- Keeps two chain sprockets apart on the wheel hub of a six-wheeled robot, and passes torque between them and the hub.
- Datum: hub axis, and the face of the first sprocket.
- Hub: slides over a 52 mm pilot.
- Sprockets: flat steel, one on each side, with 16 mm between their faces.
- Four M6 screws on a 66 mm circle run through the whole stack into the hub, at about 9 kN each.
- Chains: their inner edges run at 46.8 mm radius and overhang the gap from both sides.
- Torque: 100 N m peak, in both directions.
- Open to water, grit and chain oil.
- 160 a year.

Torque should pass by friction between clamped faces, not by shear in the screws. Four screws at 9 kN press with 36 kN. At a friction of 0.15 and 33 mm radius they hold 178 N m, against the 100 asked. So the part needs flat, parallel faces and enough area, and little strength: 36 kN over some 2,640 mm² is 14 MPa.

That allows aluminium 6061-T6, at about a third of steel's weight. It is turned from tube, which wastes less than boring a solid bar, and both faces are cut square to the bore.

The outside is 79 mm. That leaves 3.2 mm of metal outside the 6.6 mm screw holes and keeps the rim 7 mm inside the chains. The 52 mm bore centres it on the hub, and the length is the 16 mm gap.

The model, in CadQuery:

```python
"""Short sprocket spacer."""

import cadquery as cq

HUB_PILOT_D = 52
HUB_D = 80
SPROCKET_PCD = 66
CHAIN_GAP = 16
CLEAR = {3: 3.4, 4: 4.5, 5: 5.5, 6: 6.6, 8: 9, 10: 11, 16: 16.5, 40: 40.5}
length = CHAIN_GAP

result = (
    cq.Workplane("XY")
    .circle(HUB_D / 2 - 0.5)
    .circle(HUB_PILOT_D / 2)
    .extrude(length)
    .polarArray(SPROCKET_PCD / 2, 0, 360, 4)
    .circle(CLEAR[6] / 2)
    .cutThruAll()
)
```
